Top half of the body of a 24 g indoor toy quadcopter that must survive 1 m falls. It clamps an X-shaped circuit board from above. Datum: drone's centre, board's top face; nose toward -x.

- Board: body area 34 x 22 mm; diagonal arms narrow from about 6 to 3.8 mm.
- Battery: 25 x 17 x 6.5 mm, centred at x = -0.9, underside at z = 2.5. It may swell.
- Four 1.4 mm screws on the diagonals, 14.9 mm out, rise 4.0 mm above the board.
- Motor pods start 30.9 mm out. Each has a tongue, 1.7 wide and 1.4 high, reaching in to 27.6 mm, to be held down.
- Sensor joints, 18.4 mm out on each arm: two, 2.54 mm apart, 0.5 high.
- Nose lamp at z = 1.5. Tail switch: top at z = 1.4, knob 1.3 wide with 1.5 travel.
- A cover sits at z = 11, stepping down 1.1 at the nose; its two ribs span 18.6 x 13.3 mm and reach 0.8 down.
- 100,000 a year.

The shell has to clamp, locate and cover in one piece, and the volume pays for a mould, so it is injection moulded in ABS with walls of about 0.9 mm.

The roof is 1.2 mm thick and clears the battery by 0.8 mm. A 19 x 13.6 mm opening in it takes the cover's ribs and leaves a swelling cell more height. A rib at each end stops the battery after 0.7 mm.

The screws form their own threads in 1.1 mm pilots, 4.6 mm deep, so their tips don't bottom. Solid bosses round them run up into the flanks.

Each arm is a ridged channel that sweeps down toward the pod. At its tip a recess is 0.04 mm lower than the tongue, so the arm presses the pod onto the board. Another recess clears the sensor joints.

Everything releases up or down except the 2 x 1 mm lamp window in the nose, which takes the tool's one slide. Each cheek's wall is closed and runs up to the cover. The battery is a soft lithium pouch: with an open window there, about 9 mm wide and 3 mm high, its top would stand 1 mm above the sill, so a child could pierce it with a pin or a pencil, and it might catch fire.

The model, in CadQuery:

```python
"""Upper shell. Here z = 0 is the floor under the drone's feet; the board's top face, the brief's datum, is at z = 12.4 (DECK)."""

import math
import cadquery as cq

ARM = 36
ROTORS = {"front left": (225, 1), "front right": (135, -1), "rear right": (45, 1), "rear left": (315, -1)}  # arm's angle, hand (1: anticlockwise from above)
BOARD_Z, BOARD_T = 11.6, 0.8
DECK = BOARD_Z + BOARD_T
WALL = 1.0
DRAFT, SHUT = 1, 3  # degrees: on walls, and where steel shuts on steel
MARGIN = 0.2
TIGHT = 0.04
RIM = (19.2, (16.6, 9.7), (9.0, 10.5), (7.0, 12.3), (16.4, 9.7), 17.4)
SEAM_Z, SEAM_STEP = 23.4, (-14.2, 1.1)  # the canopy's seam steps down at the nose: where, and how far
UPPER_ROWS = [(DECK, *RIM),
              (17.6, 18.4, (16.1, 9.6), (8.9, 10.4), (7.0, 12.0), (15.9, 9.6), 16.9),
              (20.7, 17.4, (15.8, 9.5), (8.7, 10.2), (6.4, 10.9), (15.4, 9.5), 16.4),
              (SEAM_Z, 16.2, (15.2, 8.1), (6.4, 9.0), (5.4, 9.5), (14.0, 8.2), 15.2),
              (25.4, 14.4, (13.6, 7.3), (5.8, 8.3), (4.8, 8.7), (12.9, 7.5), 14.0)]
UPPER_WALLS = [(0, 0.9), (0, 0.9), (0, 0.9), (0, 1.1)]  # each row's rise and inset inside
ROOF, BAY = 1.2, (19, 13.6)  # with an opening over the cell
EYE, EYE_Z = (2.0, 1.0), 13.9  # lamp window in the nose
BROW = (-17.8, 18.2)  # the ledge above it
ARM_ROWS = [(10, 3.4, 20.3), (16, 2.9, 18.8), (21, 2.5, 17.3), (27, 2.1, 16.0), (32, 2.0, 15.6)]
ARM_END = 30.7
DIMPLE_X, DIMPLE_D, DIMPLE_Z = 26, 1.2, 15.8
HOOD_PLAN = ((10, 4.3), (22.3, 3.0))  # x, half width of the hood round each arm's root; its lower half, on the body's lower shell, shades the sensor
SHOULDER_Z = (17.4, 13.8)  # top of the hood's upper half at both ends
RECEIVER_X = 18.4
SCREW_X = 14.9
SCREW_D = 1.4
PILOT_D = 1.1
PILOT_L = 4.6
BOSS_D = 3.0
TONGUE = (27.6, 1.6, 1.4)  # reach along the arm, width, height
CELL = (25, 17, 6.5)
CELL_X = -0.9
CELL_PLAY, CELL_STOP_Z = 0.7, 18  # to the rib at each end; the flanks stand 0.5 off, and the roof 0.8 for swelling
LAMP_PITCH = 2.54
LEG_END = DECK + 0.5
SWITCH = (2.6, 6.7, 1.4)
KNOB = (2.5, 1.3, 0.9)
SWITCH_TRAVEL = 1.5

ARMS = [cq.Location((0, 0, 0), (0, 0, 1), angle) for angle, _ in ROTORS.values()]


def on_arms(part):
    """A part drawn along +x, repeated on every arm."""
    return cq.Workplane(obj=cq.Compound.makeCompound([part.val().moved(arm) for arm in ARMS]))


def both_sides(half):
    """A closed outline from its half on +y."""
    return [*half, *((x, -y) for x, y in reversed(half))]


def plan(z, nose, front, root, cheek, rear, tail, inset=0.0):
    """The body seen from above: a round nose and tail, and a cheek on each flank."""
    half = [(-front[0] + inset * 0.8, front[1] - inset), (-root[0] + inset * 0.4, root[1] - inset), (-cheek[0] + inset * 0.4, cheek[1] - inset),
            (cheek[0] - inset * 0.4, cheek[1] - inset), (root[0] - inset * 0.4, root[1] - inset), (rear[0] - inset * 0.9, rear[1] - inset)]
    other = [(x, -y) for x, y in reversed(half)]
    return (
        cq.Workplane("XY", origin=(0, 0, z))
        .polyline(half)
        .threePointArc((tail - inset, 0), other[0])
        .polyline(other)
        .threePointArc((inset - nose, 0), half[0])
        .close()
        .val()
    )


def hull(rows, walls=None):
    """The faceted body through its rows; with walls, the room inside it."""
    outlines = [plan(z + rise, *row, inset) for (z, *row), (rise, inset) in zip(rows, walls or [(0, 0)] * len(rows))]
    return cq.Workplane(obj=cq.Solid.makeLoft(outlines, True))


def side_prism(points, half_width):
    """An outline in x and z, as wide as given to both sides."""
    return cq.Workplane("XZ").polyline(points).close().extrude(half_width, both=True)


def tapered(x, y, length, width, z0, z1, angle):
    """A block that narrows from z0 toward z1."""
    return cq.Workplane("XY", origin=(x, y, z0)).rect(length, width).extrude(z1 - z0, taper=angle)


def above_seam(drop=0.0, reach=20):
    x, z, step = SEAM_STEP[0] + drop / 2, SEAM_Z - drop, SEAM_STEP[1]
    return side_prism([(-ARM, z - step), (x - 0.7, z - step), (x, z), (ARM, z), (ARM, z + reach), (-ARM, z + reach)], ARM)


def brow(inset=0.0):
    """A shallow scoop across the nose."""
    x, z = BROW[0] + inset, BROW[1] - inset
    return side_prism([(x - 2, z - 1), (x, z), (x + 0.2, SEAM_Z), (x - 2, SEAM_Z)], RIM[1][1])


def upper_arm(hollow=False):
    """The ridged arm, which sweeps down from the body to the pod; or the channel inside it."""
    sections = []
    for x, half, top in ARM_ROWS:
        high = top - DECK
        if hollow:
            side = [(half - 0.9, DECK - 1), (half - 1.12, DECK + 0.5 * high - 0.5), (0.62 * half - 0.8, top - 1.15)]
        else:
            side = [(0.6 * half, top - 0.45), (0.68 * half, DECK + 0.74 * high), (half - 0.12, DECK + 0.54 * high), (half, DECK)]
        section = cq.Workplane("YZ", origin=(x, 0, 0)).polyline([*side, *((-y, z) for y, z in reversed(side))])
        if not hollow:
            section = section.threePointArc((0, top), side[0])
        sections.append(section.close().val())
    end = TONGUE[0] - 2.2 if hollow else ARM_END
    return cq.Workplane(obj=cq.Solid.makeLoft(sections)).intersect(cq.Workplane("YZ").rect(2 * ARM, 2 * ARM).extrude(end))


def shoulder():
    """The hood's upper half, astride the arm's root."""
    (x0, half), (x1, _) = HOOD_PLAN
    return (
        cq.Workplane("XY", origin=(0, 0, DECK))
        .polyline(both_sides(HOOD_PLAN))
        .close()
        .extrude(SHOULDER_Z[0] - DECK, taper=2)
        .intersect(side_prism([(x0, DECK), (x1, DECK), (x1, SHOULDER_Z[1]), (x0, SHOULDER_Z[0])], half + 1))
    )


def upper_skin():
    dimple = cq.Workplane("XY", origin=(DIMPLE_X, 0, DIMPLE_Z)).circle(DIMPLE_D / 2).extrude(1)
    return (
        hull(UPPER_ROWS[:4])
        .cut(above_seam())
        .union(on_arms(upper_arm()))
        .union(on_arms(shoulder()))
        .cut(brow())
        # the cell's bay; the cheeks stay closed, so that nothing can pierce the cell
        .cut(tapered(0, 0, *BAY, SEAM_Z + 1, SEAM_Z - 2, DRAFT))
        .cut(on_arms(dimple))
    )


def cell_stop():
    """A rib at each end of the cell, with a lead-in at its foot."""
    face, low = CELL[0] / 2 + CELL_PLAY, CELL_STOP_Z
    return tapered(face + 2, 0, 8, WALL + 0.15, SEAM_Z, low, DRAFT).intersect(
        side_prism([(face - 0.1, SEAM_Z), (face, low + 1.2), (face + 0.7, low), (face + 5, low), (face + 5, SEAM_Z)], WALL)
    )


def upper_room():
    # the flank stays solid where the screws go in
    channels = on_arms(upper_arm(hollow=True)).cut(
        tapered(0, 0, 2 * ARM, 2 * SCREW_X * math.sin(math.radians(45)) + 2 * SCREW_D, SEAM_Z, DECK - 2, DRAFT / 2)
    )
    stop = cell_stop()
    boss = cq.Workplane(obj=cq.Solid.makeCone(BOSS_D / 2 - 0.1, BOSS_D / 2 + 0.02, SEAM_Z - DECK + 2, cq.Vector(SCREW_X, 0, DECK - 2)))
    pilot = cq.Workplane("XY", origin=(SCREW_X, 0, DECK - 1)).circle(PILOT_D / 2).extrude(PILOT_L + 1)
    return (
        hull([(DECK - 1, *RIM), *UPPER_ROWS[1:4]], UPPER_WALLS)
        .cut(above_seam(ROOF))
        .cut(brow(WALL))
        .cut(stop.translate((CELL_X, 0, 0)))
        .cut(stop.rotate((0, 0, 0), (0, 0, 1), 180).translate((CELL_X, 0, 0)))
        .union(channels)
        # a boss round each screw, which runs up into the leaning flank
        .cut(on_arms(boss))
        # the arm's tip presses on the pod's tongue; its root clears the receiver's solder joints
        .union(on_arms(tapered(TONGUE[0] + 1.6, 0, 4.8, TONGUE[1] + 0.5, DECK - 1, DECK + TONGUE[2] - TIGHT, SHUT)))
        .union(on_arms(tapered(RECEIVER_X, 0, 2.2, LAMP_PITCH + 1.8, DECK - 1, LEG_END + 0.4, SHUT)))
        .union(on_arms(pilot))
        .union(tapered(RIM[-1], 0, 3.4, KNOB[1] + SWITCH_TRAVEL + 0.9, DECK - 1, DECK + SWITCH[2] + MARGIN, SHUT))
    )


def eye(reach=3.0):
    """The lamp window in the nose."""
    return (
        cq.Workplane("YZ", origin=(-RIM[0] + 2, 0, EYE_Z))
        .placeSketch(cq.Sketch().rect(*EYE).vertices().fillet(0.2))
        .extrude(-reach, taper=-DRAFT)
    )


result = upper_skin().cut(upper_room()).cut(eye())
```
